The right hull of a 6.5 kg robot boat is a screwed shell that floods. This part keeps it afloat. Heights are from the keel, lengths from amidships (aft positive), widths from the boat's centre line.

- Displace at least 2.2 litres; the water line is 88 mm high at the bow, 102 aft.
- Hull wall inside at 146 mm, cover inside at about 243 mm. The hull's bays push the inner wall out to about 167 mm forward of −119 (above 52 high) and aft of 125.
- Bow wheel and its pin: stay below 67 mm forward of −204. Propeller recess: end before 193.
- Bars 26 mm wide and 105 high at −65 and 95, from 203.7 mm outward; their guides have ears 47 mm wide, 42 to 56 high.
- Screw columns up to 12 mm thick cross the hull at (−201, 24), (8, 24) and, 49 high, at 17.5 mm either side of each guide. Two bosses reach 176 mm out at (168, 23.5) and (168, 64.5).
- Barbs of the bumper, 4 mm thick, stand 3.6 mm in from the cover's inside at (−94, 75), (−32, 72), (29, 68), (91, 64) and (152, 61).
- Water must drain along the keel.
- 50,000 a year.

Since the shell floods, the part itself must keep water out for good, so it is closed-cell foam, moulded to the hull's inside with 0.4 mm play there and 0.8 mm at the cover. Hull and cover trap it.

Its underside is about 7 mm above the keel, which leaves a drain, and its inner side rises to 103 mm forward and 115 mm aft, following the stern-down water line. Forward of −198 it steps down to about 63 mm on its inner side and just under 67 on its outer, under the bow wheel. It ends at 186 on its inner side and about 191 on its outer, ahead of the propeller recess.

Between the bays the section is about 90 cm² over 240 mm, or 2.2 litres. The ends add about 1 litre and the hollows take off about 0.3, so some 2.9 litres remain, about 2.3 of them under water.

The hollows for the guides are 27 mm wide, and 49 mm at the ears. Like the block's top and ends, they spread outward by 3°, so the tool needs no slides. Tapered holes, 13.6 and 13.2 mm at the wide end, pass the screw columns. Pockets 5.4 mm wide at their floor clear the bumper's barbs.

The part in CadQuery (millimetres):

```python
"""Right float."""

import math
import cadquery as cq

WALL = 3.0  # large shells
DRAFT = 0.7
TUNNEL_X = 143
SHEER = [(-330, 168), (-225, 164.5), (-180, 163), (-138, 160), (-85, 156), (34, 147), (143, 138), (213, 131), (330, 118)]
SHEER_X, SHEER_DRAFT = 212, 1.5
WAIST_Z, BROW_Z, TRANSOM_Z = 84, 138, (36, 105)
HULL_ROWS = [(TUNNEL_X, 40, -140, -196, -206, 226), (149, 28, -152, -204, -215, 230), (163, 15, -174, -217, -228, 238), (180, 6.5, -191, -228, -239, 246),
             (200, 1.2, -206, -238, -248, 253), (222, 0, -214, -247, -255, 258.5), (256, -0.8, -222, -254, -260, 261)]
COVER_ROWS = [(-330, 214, 218, 142, 208, 72, 178), (-260, 213, 236, 139, 227, 66, 197), (-200, 212, 246, 136, 238, 61, 207), (-130, 212, 249, 131, 245, 58, 217),
              (-30, 210, 248, 124, 246, 54, 222), (100, 203, 242, 116, 241, 48, 221), (200, 199, 233, 110, 233, 41, 217), (260, 198, 225, 105, 225, 36, 212), (330, 196, 214, 99, 214, 31, 204)]
SHOULDER_CROWN, CHINE_CROWN = 4.5, 2.5
CHEEK_X, CHEEK_Z, CHEEK_R = 163.5, 55, 16  # recess for the basket's cheek
GEAR_BAY = (-122, 111.5)  # its rear end and top beside the roller gears
POD_WALL_X, POD_BAY_Y, PROP_BAY_Y = 164, 128, 196
FIN_X, FIN_LEAN = 189, 5
SHELL_SCREWS = [(-239.5, 146, 216), (-201, 24, 201), (-150, 138, 225), (-20, 134, 221), (100, 128, 213), (240, 88, 213), (237, 26, 206), (8, 24, 217)]
FLOAT_SIDE = [(-262, 10.5), (186, 10.5, 6), (186, 115, 6), (-198, 103, 6), (-198, 62, 8), (-262, 62)]
BUMPER = ((-112, 76.5), (232, 56))  # y, z of its ends
BARBS = 6
BAR_Y = (-65, 95)
BAR_X = 206
GUIDE_SCREW_Y = 17.5
GUIDE_SCREW_Z = 49
PROP_Z = 44
POD_Y = 148
POD_SCREW = (20, 20.5)


def tan(degrees):
    return math.tan(math.radians(degrees))


def along(rows, at):
    """The row at a station between the given ones, on curves that never overshoot them."""
    steps = [b[0] - a[0] for a, b in zip(rows, rows[1:])]
    rates = [[(v - u) / h for u, v in zip(a[1:], b[1:])] for a, b, h in zip(rows, rows[1:], steps)]
    slopes = [rates[0], *([2 * p * q / (p + q) if p * q > 0 else 0 for p, q in zip(a, b)] for a, b in zip(rates, rates[1:])), rates[-1]]
    k = min(max(sum(row[0] <= at for row in rows) - 1, 0), len(steps) - 1)
    h = steps[k]
    t = (at - rows[k][0]) / h
    return [(1 + 2 * t) * (1 - t) ** 2 * a + t * (1 - t) ** 2 * h * p + t * t * (3 - 2 * t) * b + t * t * (t - 1) * h * q
            for a, b, p, q in zip(rows[k][1:], rows[k + 1][1:], slopes[k], slopes[k + 1])]


def spot(axis, u, v, w):
    """The point at w on an axis; u and v are the other two coordinates, in the order x, y, z."""
    return cq.Vector(*{"x": (w, u, v), "y": (u, w, v), "z": (u, v, w)}[axis])


def outline(axis, corners, w, grow=0.0):
    """A closed wire through corners (u, v) or (u, v, radius), moved outward by grow."""
    points = [cq.Vector(c[0], c[1], 0) for c in corners]
    hand = math.copysign(1, sum(a.cross(b).z for a, b in zip(points, points[1:] + points[:1])))
    runs = []
    for k, (corner, here) in enumerate(zip(corners, points)):
        into, out = (here - points[k - 1]).normalized(), (points[(k + 1) % len(points)] - here).normalized()
        turn = math.atan2(into.cross(out).z, into.dot(out))
        here = here + cq.Vector(into.y + out.y, -into.x - out.x, 0) * (hand * grow / (1 + into.dot(out)))
        if len(corner) == 2:
            runs.append([here])
            continue
        radius = max(corner[2] + grow * hand * math.copysign(1, turn), 0.2)
        leg = radius * math.tan(abs(turn) / 2)
        runs.append([here - into * leg, here + (out - into).normalized() * (radius / math.cos(turn / 2) - radius), here + out * leg])
    runs = [[spot(axis, p.x, p.y, w) for p in run] for run in runs]
    edges = []
    for run, following in zip(runs, runs[1:] + runs[:1]):
        if len(run) == 3:
            edges.append(cq.Edge.makeThreePointArc(*run))
        edges.append(cq.Edge.makeLine(run[-1], following[0]))
    return cq.Wire.assembleEdges(edges)


def prism(axis, corners, start, end, draft=0.0, grow=0.0):
    """An outline extruded along an axis; draft narrows it toward its end."""
    first = outline(axis, corners, start, grow)
    if not draft:
        return cq.Solid.extrudeLinear(first, [], spot(axis, 0, 0, end - start))
    return cq.Solid.makeLoft([first, outline(axis, corners, end, grow - abs(end - start) * tan(draft))], True)


def post(y, z, d, start, end, draft):
    """A round post along x of diameter d at its start; draft narrows it toward its end."""
    length = end - start
    return cq.Solid.makeCone(d / 2, d / 2 - length * tan(draft), length, cq.Vector(start, y, z), cq.Vector(1, 0, 0))


def sheer(y, x=SHEER_X):
    return along(SHEER, y)[0] - (SHEER_X - x) * tan(SHEER_DRAFT)


def hull_section(x, inset):
    """The hull's side outline at x: stem, top edge, stern and keel."""
    rates = [b - a for a, b in zip(along(HULL_ROWS, x - 0.5), along(HULL_ROWS, x + 0.5))]
    keel, foot, waist, brow, stern = (v + way * inset * math.hypot(1, rate, lean)
                                      for v, rate, way, lean in zip(along(HULL_ROWS, x), rates, (1, 1, 1, 1, -1), (0, 0.65, 0.25, 0, 0)))
    first = (waist - foot) / WAIST_Z
    bend = ((brow - waist) / (BROW_Z - WAIST_Z) - first) / BROW_Z
    stem = [cq.Vector(x, foot + first * z + bend * z * (z - WAIST_Z), z) for z in (keel + (BROW_Z - keel) * k / 4 for k in range(5))]
    fore, aft = brow + 32 - inset, stern - 30 + inset
    top = [cq.Vector(x, y, sheer(y, x) - inset) for y in (fore + (aft - fore) * k / 8 for k in range(9))]
    transom = [cq.Vector(x, stern, TRANSOM_Z[1]), cq.Vector(x, stern, keel + TRANSOM_Z[0] - inset), cq.Vector(x, stern - 12, keel)]
    return cq.Wire.assembleEdges([
        cq.Edge.makeSpline(stem, parameters=[float(k) for k in range(5)]),
        cq.Edge.makeBezier([stem[-1], cq.Vector(x, brow - 0.5, sheer(brow, x) - inset), top[0]]),
        cq.Edge.makeSpline(top, parameters=[float(k) for k in range(9)]),
        cq.Edge.makeBezier([top[-1], cq.Vector(x, stern, sheer(stern, x) - inset), transom[0]]),
        cq.Edge.makeLine(transom[0], transom[1]),
        cq.Edge.makeLine(transom[1], transom[2]),
        cq.Edge.makeLine(transom[2], stem[0]),
    ])


def hull_loft(inset):
    start, end = TUNNEL_X + inset, HULL_ROWS[-1][0]
    return cq.Solid.makeLoft([hull_section(start + (end - start) * (k / 9) ** 1.5, inset) for k in range(10)])


def cover_section(y, depth):
    """All that lies inboard of the cover at y, and at least depth under its skin."""
    top_x, upper_x, upper_z, lower_x, lower_z, keel_x = along(COVER_ROWS, y)
    top = cq.Vector(top_x - (depth - WALL), y, sheer(y, top_x) + 1.2 - 1.6 * depth)
    upper, lower = cq.Vector(upper_x - depth, y, upper_z - 0.2 * depth), cq.Vector(lower_x - depth, y, lower_z + 0.2 * depth)
    keel = cq.Vector(keel_x - 0.6 * 30 - 1.3 * depth, y, -30)
    arcs = [cq.Edge.makeBezier([top, (top + upper) * 0.5 + cq.Vector(1.3, 0, 1.6) * SHOULDER_CROWN, upper]),
            cq.Edge.makeBezier([upper, (upper + lower) * 0.5 + cq.Vector(1.2, 0, 0), lower]),
            cq.Edge.makeBezier([lower, (lower + keel) * 0.5 + cq.Vector(1.8, 0, -0.9) * CHINE_CROWN, keel])]
    back = [keel, cq.Vector(100, y, -30), cq.Vector(100, y, 210), cq.Vector(top.x, y, 210), top]
    return cq.Wire.assembleEdges(arcs + [cq.Edge.makeLine(a, b) for a, b in zip(back, back[1:])])


def flank(depth):
    return cq.Solid.makeLoft([cover_section(y, depth) for y in range(-300, 301, 50)])


def flank_x(y, z):
    """x of the cover's skin between its creases."""
    _, upper_x, upper_z, lower_x, lower_z, _ = along(COVER_ROWS, y)
    return lower_x + (upper_x - lower_x) * (z - lower_z) / (upper_z - lower_z) + 0.4


def hull_recesses(grow):
    """Bays for the basket's cheek and the roller gears at the bow, for pod and propeller at the stern."""
    side = [(-290, 30), (GEAR_BAY[0], 30), (*GEAR_BAY, 10), (-190, GEAR_BAY[1], 8), (-190, 200), (-290, 200)]
    front = [(120, CHEEK_Z - 0.6), (CHEEK_X, CHEEK_Z, CHEEK_R), (CHEEK_X, 190), (120, 190)]
    cheek = prism("x", side, TUNNEL_X, 175, 1.5, grow).fuse(prism("x", side, TUNNEL_X, 130, -1.5, grow)).clean()
    cheek = cheek.intersect(prism("y", front, -280, -80, grow=grow))

    def plan(z):
        fin_x = FIN_X - z * tan(FIN_LEAN)
        return [(120, POD_BAY_Y - 3), (POD_WALL_X, POD_BAY_Y, 6), (POD_WALL_X, PROP_BAY_Y, 3.2), (fin_x, PROP_BAY_Y + 1, 6), (fin_x, 300), (120, 300)]

    return [cheek, cq.Solid.makeLoft([outline("z", plan(z), z, grow) for z in (-10, 150)], True)]


def hull_body(inset):
    return hull_loft(inset).cut(*hull_recesses(inset))


def hull_wells():
    """y, z and diameter of the passages for the sunken screw seats in the hull."""
    seats = [(y, z, 13.6) for y, z, _ in SHELL_SCREWS if z < WAIST_Z]
    guides = [(y + side * GUIDE_SCREW_Y, GUIDE_SCREW_Z, 13.2) for y in BAR_Y for side in (1, -1)]
    return seats + guides


def side_bosses():
    """y, z and x of the seat for the screws of the pod."""
    return [(POD_Y + POD_SCREW[0], PROP_Z + side * POD_SCREW[1], POD_WALL_X) for side in (1, -1)]


def bumper_line(share):
    return [a + (b - a) * share for a, b in zip(*BUMPER)]


def barb_places():
    return [bumper_line((k + 0.3) / (BARBS - 0.4)) for k in range(BARBS)]


def float_pockets():
    """Hollows in the float's outer side, for the bars."""
    half = [(13.6, -10), (13.6, 41, 4), (24.6, 41, 3), (24.6, 57, 3), (13.6, 57, 4), (13.6, 130)]
    bar = half + [(-c[0], *c[1:]) for c in reversed(half)]
    return [prism("x", [(y + c[0], *c[1:]) for c in bar], BAR_X - 3.5, 252, -3) for y in BAR_Y]


def float_block():
    """Closed-cell foam; the bilge drains along the keel under it"""
    block = hull_body(WALL + 0.4).intersect(flank(WALL + 0.8))
    block = block.intersect(prism("x", FLOAT_SIDE, 140, 262, -3)).clean()
    block = block.cut(*[post(y, z, d, 146, 262, DRAFT) for y, z, d in hull_wells()]).clean()
    block = block.cut(*[post(y, z, 9, x - 1, x + 13, 2) for y, z, x in side_bosses()]).clean()
    barbs = [post(y, z, 5.4, flank_x(y, z) - WALL - 4.5, 262, -1) for y, z in barb_places()]
    return block.cut(*float_pockets(), *barbs).clean()


result = cq.Workplane(obj=float_block()).mirror("YZ")
```
